This axle carries and drives one wheel of a 40 t overhead crane. Distances run from the wheel's middle; the drive is on the plus side.

- Wheel hub: bore 100 mm, 130 mm wide, keyway for a 28 × 16 × 110 key. It must not creep.
- Two bearings, 90 × 160 × 48, with their inner faces at −95 and +95.
- A cover with an 83 mm opening from +148 to +164.
- A gearmotor's hollow shaft, bore 60 mm, from +170 to +400, with a keyway for an 18 × 11 × 160 key. A cap with an M20 bolt holds it on.
- Wheel load 280 kN, turning at 19 rpm. Torque 2.6 kN m, peak 3.9.
- Indoor dust; 40 a year.

Every turn reverses the bending, so I choose quenched and tempered 42CrMo4, turned from bar with its seats ground.

Each bearing carries 140 kN, centred 119 mm from the wheel's middle. At the hub's edge that gives 140 × 54 = 7.6 kN m, or 77 MPa in the 100 mm seat. The journal's shoulder sees 47 MPa.

The wheel seat is 0.09 mm over the bore, for a press fit, and has the 28 mm keyway. A 114 mm collar from −95 to −65 stops both wheel and bearing. On the other side, the step from 100 to 90 mm stops the second bearing.

An 82 mm length passes the cover with 0.5 mm all round. Its end is the shoulder for the hollow shaft. At peak torque the 60 mm stub sees 92 MPa of torsion, or about 133 MPa if only the 53 mm left beside its keyway is counted. It ends at +398, 2 mm short of the hollow shaft, so the cap clamps the gearmotor and not the axle. The end is tapped M20, 42 mm deep.

Sharp inner corners at the shoulders can more than double the stress there, and cracks start from such corners on an axle that turns under load. So the corners at −95, −65, +95 and +143 have a radius of 0.8 mm, which clears the chamfers of wheel and bearings. The radius eases that rise but doesn't end it, and the 77 and 47 MPa above leave it out. At +170 the same radius is sunk 0.3 mm into stub and shoulder, so that the hollow shaft still seats; the peak torsion there is 95 MPa, before the corner's own effect.

The part in CadQuery (millimetres):

```python
"""Bridge drive axle."""

import math
import cadquery as cq

PRESS, BEARING_FIT, SLIP = 0.09, 0.02, 0.06  # on the diameter: a shaft over its hub's bore, a bearing ring's grip, a shaft under its seat
LEAD_IN = 1  # chamfer of shaft ends, shoulders and bores
CORNER_R, SUNK = 0.8, 0.3  # radius of the inner corners at shoulders, and how deep it is sunk where the hollow shaft seats
KEYS = {60: (18, 11, 7), 100: (28, 16, 10)}
TAP_D, TAP_PITCH, TAP_THREAD, TAP_DRILLED = 20, 2.5, 42, 55  # in the ends of axles and pins

BOX_WIDTH = 250
WHEEL_WIDTH, BORE, KEY = 130, 100, 110
BEARING_BORE, BEARING_WIDTH = 90, 48
DEPTH = 30  # how far the spigot reaches in from the wall's face
CAPSULE_TOP = BEARING_WIDTH - DEPTH + 9 + 12
STUB, STUB_KEY = 60, 160
GEAR_THICK = 210


def stepped(start, steps):
    """The outside of a shaft as (radius, z), from (diameter, where it ends); every outer corner has a lead-in."""
    points, z = [], start
    for k, (d, end) in enumerate(steps):
        r = d / 2
        drops = [r - steps[j][0] / 2 if 0 <= j < len(steps) else r for j in (k - 1, k + 1)]
        before, after = (LEAD_IN if drop > 1.2 * LEAD_IN else drop for drop in drops)
        points += [(r - before, z), (r, z + before)] if before > 0 else [(r, z)]
        points += [(r, end - after), (r - after, end)] if after > 0 else [(r, end)]
        z = end
    return [b for a, b in zip([(0, 0), *points], points) if math.dist(a, b) > 1e-6]


def end_hole(z, way, tapped):
    """From the axis out to a shaft's end face at z: a hole tapped M20, or a centre hole."""
    if not tapped:
        return [(0, z - way * 4 / math.tan(math.radians(30))), (4, z)]
    core = (TAP_D - TAP_PITCH) / 2
    rows = [(0, TAP_DRILLED + core / math.tan(math.radians(59))), (core, TAP_DRILLED), (core, TAP_THREAD), (TAP_D / 2, TAP_THREAD), (TAP_D / 2, 0)]
    return [(r, z - way * depth) for r, depth in rows]


inner = BOX_WIDTH / 2 - DEPTH
start = -inner - BEARING_WIDTH
drive_start = BOX_WIDTH / 2 + CAPSULE_TOP + 6  # from the wheel's middle to the gearmotor's hollow shaft
end = drive_start + GEAR_THICK + 18
steps = [
    (BEARING_BORE + BEARING_FIT, -inner),
    (BORE + 14, -WHEEL_WIDTH / 2),
    (BORE + PRESS, inner),
    (BEARING_BORE + BEARING_FIT, inner + BEARING_WIDTH),
    (BEARING_BORE - 8, drive_start),
    (STUB - SLIP, end),
]
keys = [(BORE, 0, KEY), (STUB, drive_start + GEAR_THICK / 2 - 10, STUB_KEY)]

profile = [*end_hole(start, -1, False), *stepped(start, steps), *end_hole(end, 1, True)[::-1]]
part = cq.Workplane("XZ").polyline(profile).close().revolve(360, (0, 0, 0), (0, 1, 0))

rings = part.edges("%CIRCLE").vals()  # the smallest at each shoulder is its inner corner
corners = [
    min((ring for ring in rings if abs(ring.Center().z - shoulder) < 0.01), key=lambda ring: ring.radius())
    for _, shoulder in steps[:-2]
]
part = part.newObject(corners).fillet(CORNER_R)

# the undercut at the last shoulder, for the hollow shaft's square edge
undercut = (
    cq.Workplane("XZ")
    .moveTo(steps[-1][0] / 2 + CORNER_R - SUNK, drive_start + CORNER_R - SUNK)
    .circle(CORNER_R)
    .revolve(360, (0, 0, 0), (0, 1, 0))
)
part = part.cut(undercut)

for d, z, length in keys:
    width, height, depth = KEYS[d]
    floor = cq.Plane(origin=(d / 2 - depth, 0, z), xDir=(0, 0, 1), normal=(1, 0, 0))
    part = part.cut(cq.Workplane(floor).slot2D(length, width).extrude(height))

result = part
```
